- Job: the left half of a helicopter's upright tail surfaces, above and below its boom. It meets the right half on the centre plane.
- Datum: x aft from the mast, z up from the ground.
- Boom: 135 mm round, axis at z = 1,425. A collar of the same size ends at x = 3,566. Four 10.5 mm screw heads stand on the left side, at x = 3,496 and 3,520, 45° above and below level.
- Tail gearbox: 88 mm square, with 4 mm chamfers on its fore-and-aft edges, centred at x = 3,610. It sticks out to the left.
- Spars: 18 mm tubes leaving the boom at x = 3,545, swept aft 30° going up and 25° going down.
- A tailplane's plate, 44 mm long, sits on the top at z = 2,027. Ribs bonded into the ends of both fins close them and tie the skin to the spars.
- Side area: at least 0.15 m². Air load: 200 N.
- Stay aft of x = 3,250 and within 90 mm of the centre plane, clear of both rotors.
- 20 a year.

The spars take the bending, so the skin only has to hold its shape and pass 200 N to them. At 20 a year, vacuum-formed ABS needs one simple tool. I make both fins and the sleeve round the boom as one piece, 2 mm thick. Every surface falls away from the centre plane, so it lifts off the tool.

The fins are 250 mm long at the root and about 140 mm at the trimmed ends, and follow the spars' sweep. Half the thickness is 21 mm at the root and 13 mm at the tips, which leaves room for an 18 mm spar inside the wall. Outside the sleeve they give about 0.18 m².

A round notch, routed to 122 mm across and open aft, passes the gearbox, whose left face has its corners 59.5 mm from the middle. Four 13 mm holes clear the screw heads, so the screws can be reached after bonding. The edge stops 0.075 mm short of the centre plane, half a glue line.

The model, in CadQuery:

```python
"""Left fin skin. One side of both fins and of the barrel that wraps the boom's end."""

import math
import cadquery as cq

BOND = 0.2  # on the diameter of a bonded joint
GLUE_LINE = 0.15  # between the left and right halves, and under the tailplane's plate
FIN_WALL = 2
UPPER_FIN = [(1455, 3352, 3602, 21), (2051, 3803, 3940, 13)]
LOWER_FIN = [(1395, 3350, 3602, 21), (937, 3699, 3837, 13)]
FIN_TOP, FIN_BOTTOM, FIN_BARREL, FIN_DOME, FIN_NOTCH = 2027, 957, (3345, 3640), 40, 122
SCREW_WELL = 13
BOOM_Z = 1425
BOOM_D = 135
TAIL_X, TAIL_CASE = 3610, 88
TAIL_COLLAR = 36
SPIGOT_ROWS = (10, 34)
BOOM_END = TAIL_X - TAIL_CASE / 2 - TAIL_COLLAR


def sin(degrees):
    return math.sin(math.radians(degrees))


def cos(degrees):
    return math.cos(math.radians(degrees))


def lofted(rings, wall=0):
    """A smooth solid through closed rings of points; with wall, the room inside it."""
    wires, last = [], len(rings) - 1
    for i, ring in enumerate(rings):
        middle, moved = sum(ring, cq.Vector()) / len(ring), []
        square = (ring[0] - middle).cross(ring[len(ring) // 4] - middle).normalized()
        for j, p in enumerate(ring):
            around = ring[(j + 1) % len(ring)] - ring[j - 1]
            along = rings[min(i + 1, last)][j] - rings[max(i - 1, 0)][j]
            normal = around.cross(along).normalized()
            moved.append(p - normal * math.copysign(wall, normal.dot(p - middle)))
        if i in (0, last):
            level = sum(p.dot(square) for p in moved) / len(moved)
            moved = [p + square * (level - p.dot(square)) for p in moved]
        edge = cq.Edge.makeSpline(moved, periodic=True, parameters=list(range(len(moved) + 1)))
        wires.append(cq.Wire.assembleEdges([edge]))
    return cq.Workplane(obj=cq.Solid.makeLoft(wires))


def fin_loft(upper, wall=0):
    root, tip = UPPER_FIN if upper else LOWER_FIN
    rings = []
    for f in (0, 0.25, 0.5, 0.75, 1):
        z, lead, trail, half = (a + (b - a) * f for a, b in zip(root, tip))
        rings.append([
            cq.Vector(lead + (trail - lead) * (1 - cos(a)) / 2, half * sin(a) * (1 + 0.15 * cos(a)), z)
            for a in range(40, 400, 10)
        ])
    return lofted(rings, wall)


def fin_barrel(wall=0):
    radius, (start, end) = (BOOM_D + BOND) / 2 + FIN_WALL - wall, FIN_BARREL
    return (
        cq.Workplane("YZ", origin=(start - wall, 0, BOOM_Z))
        .circle(radius)
        .extrude(end - start)
        .faces(">X")
        .edges()
        .fillet(FIN_DOME - wall)
    )


skin = (
    cq.Workplane("XY")
    .box(4000 - FIN_BARREL[0], 100 - GLUE_LINE / 2, FIN_TOP - GLUE_LINE - FIN_BOTTOM, centered=False)
    .translate((FIN_BARREL[0], -100, FIN_BOTTOM))
    .intersect(fin_barrel().union(fin_loft(True)).union(fin_loft(False)))
)
for room in (fin_barrel(FIN_WALL), fin_loft(True, FIN_WALL), fin_loft(False, FIN_WALL)):
    skin = skin.cut(room)

notch = cq.Workplane("XZ", origin=(TAIL_X, 0, BOOM_Z)).circle(FIN_NOTCH / 2).extrude(100, both=True)
skin = skin.cut(notch)

# they hold the boom to the collar; their heads lie in holes through the skin
for row in SPIGOT_ROWS:
    for a in (135, 225):
        place = cq.Plane(
            origin=(BOOM_END - row, BOOM_D / 2 * cos(a), BOOM_Z + BOOM_D / 2 * sin(a)),
            xDir=(1, 0, 0),
            normal=(0, cos(a), sin(a)),
        )
        skin = skin.cut(cq.Workplane(place).circle(SCREW_WELL / 2).extrude(5, both=True))

result = skin
```
